Behind the upright plate of a screw feeder hangs an air cylinder that lifts a sorting blade, and it needs a carrier. The cylinder stands vertically, its axis 17 mm behind the plate's rear face, and has an M16 x 1.5 nose 16 mm long that takes a nut 5 mm high and 22 mm across flats. On the plate's front the blade, 66 mm wide and central to the cylinder, slides past, so nothing may stand out there and no screw head may lie behind it. Two posts 18 mm wide guide the blade, one at each side with 0.2 mm play; they lie flat on the plate, which is 10 mm thick. Force is up to 121 N along the axis, either way; 300 carriers a year.

A level shelf on the plate's back holds the cylinder by its nose. It is milled from 6061 plate and is 11 mm thick, so the 16 mm nose passes through and leaves exactly 5 mm for the nut. The bore is 16.2 mm.

The blade decides the width. Screws come through the plate from the front, and their heads must lie outside 66 mm. Countersunk under the middles of the two posts, they are 84.4 mm apart, and the shelf is 100 mm wide. From the cylinder's axis backward it tapers to 28 mm, since only the nut's seat is needed there.

The force acts 17 mm from the plate and tips the shelf with 121 x 17 = 2.1 N m. The screws sit at mid-thickness, 5.5 mm from the edge that bears, so they share 374 N, or 187 N each. Two M4 threads, 12 mm deep in the shelf's edge, carry that. The nut's corners stay 4 mm clear of the plate.

The part in CadQuery (millimetres):

```python
"""Lift mount. Origin: on the plate's front face, 10 before the shelf, in line with the cylinder's axis and level with the shelf's top; y runs backward, and the cylinder's nose points down."""

import cadquery as cq

PITCH = {3: 0.5, 4: 0.7, 5: 0.8, 6: 1, 8: 1.25}
LEAD_IN = 0.5
CYLINDER_NOSE = 16
MOUNT_T = 11
SPINE_T = 10
BLADE = (66, 9.3, 96)
BLADE_PLAY = 0.2
POST = 18
POST_X = (-BLADE_PLAY - POST / 2, BLADE[0] + BLADE_PLAY + POST / 2)
LIFT_AT = (BLADE[0] / 2, 27)
LIFT_MOUNT = 100
LIFT_MOUNT_SCREWS = [(x - LIFT_AT[0], -MOUNT_T / 2) for x in POST_X]


def tapped(body, plane, points, m, depth):
    return (
        body.copyWorkplane(plane)
        .pushPoints(points)
        .cboreHole(round(m - PITCH[m], 1), m, depth, depth + 3 * PITCH[m])
    )


body = (
    cq.Workplane("XY")
    .polyline([
        (LIFT_MOUNT / 2, SPINE_T),
        (LIFT_MOUNT / 2, LIFT_AT[1]),
        (14, LIFT_AT[1] + 14),
        (-14, LIFT_AT[1] + 14),
        (-LIFT_MOUNT / 2, LIFT_AT[1]),
        (-LIFT_MOUNT / 2, SPINE_T),
    ])
    .close()
    .extrude(-MOUNT_T)
)
body = body.edges("|Z").edges("<<Y[1]").fillet(3)
body = body.edges("|Z").edges(">Y").fillet(6)

body = (
    body.copyWorkplane(cq.Workplane("XY"))
    .pushPoints([(0, LIFT_AT[1])])
    .cskHole(CYLINDER_NOSE + 0.2, CYLINDER_NOSE + 0.2 + 2 * LEAD_IN, 90)
)

result = tapped(body, cq.Workplane("XZ", origin=(0, SPINE_T, 0)), LIFT_MOUNT_SCREWS, 4, 12)
```
